Between its two drums a carton conveyor's belt needs something to slide on. Datum: the driven drum's axis, x along the belt.

- Belt: 480 mm wide and 3 mm thick, running at 0.3 m/s. Its underside is 40 mm above the drums' axes.
- Drums: 80 mm in diameter, at x 0 and 855. The second moves up to 4 mm nearer when slack.
- Side guides: 3 mm steel plates whose inner faces are 494 mm apart, from 22 mm below the axes to 110 above. They have no other tie between the drums.
- The belt returns 40 mm below the axes and must not touch anything.
- Load: one carton of 20 kg, 480 mm wide, standing anywhere.
- Dry indoor use with cardboard dust; 120 a year.

A plain sheet would carry the belt but could not tie the guides together. I fold it instead: 2 mm DC01, with a flange down each side. The flanges fill the 494 mm between the guides and are welded to them, so bed and guides become one stiff trough.

After the bends the flat top is 486 mm wide, and the 480 mm belt lies wholly on it. The bed runs from x 50 to 805. That leaves at least 10 mm to the driven drum and 6 to the idler at its slackest.

The flanges are 26 mm deep in all, which ends them 54 mm above the returning belt.

With 20 kg spread evenly and the edges held by the welds, the sheet sags about 1 mm. A stiff carton bears mostly near the edges, so it should sag less.

The belt runs on over a laser-cut end, and a sharp edge there would scrape its underside. So I round the top edge of both ends to 1 mm, half the sheet's thickness. This is done on the flat blank, along the whole edge, so the rounding also follows the bends and the flanges, and a belt that wanders meets no sharp corner. One weak point remains: wear there still needs watching.

The part in CadQuery (millimetres):

```python
"""Slider bed."""

import math
import cadquery as cq

SHEET = 2
DRUMS = (1130, 1985)
WEB_Y = 251
PLATE = 3
PACKING = 1  # play on each side between the conveyor's frame, whose inner face is at WEB_Y, and the side guide; slotted shims fill it
GUIDE_Y = WEB_Y - PACKING - PLATE


def setback(t, angle=90):
    """From a bend's outside corner to where its radius, one thickness inside, begins."""
    return 2 * t * math.tan(math.radians(angle / 2))


def make_slider_bed():
    """Lies upside down, with the face that the belt runs over on z = 0; x is 1130 at the driven drum's axis."""
    bend = setback(SHEET)
    half, ends = GUIDE_Y - bend, (DRUMS[0] + 50, DRUMS[1] - 50)
    inner, top = GUIDE_Y - SHEET, bend + 22
    return (
        cq.Workplane("YZ", origin=(ends[0], 0, 0))
        .moveTo(-GUIDE_Y, top)
        .lineTo(-GUIDE_Y, bend)
        .tangentArcPoint((-half, 0), relative=False)
        .lineTo(half, 0)
        .tangentArcPoint((GUIDE_Y, bend), relative=False)
        .lineTo(GUIDE_Y, top)
        .lineTo(inner, top)
        .lineTo(inner, bend)
        .tangentArcPoint((half, SHEET), relative=False)
        .lineTo(-half, SHEET)
        .tangentArcPoint((-inner, bend), relative=False)
        .lineTo(-inner, top)
        .close()
        .extrude(ends[1] - ends[0])
        .edges("|Y and <Z")
        .fillet(1)  # the belt runs on and off over these edges; the rounding follows the bends and flanges
    )


result = make_slider_bed()
```
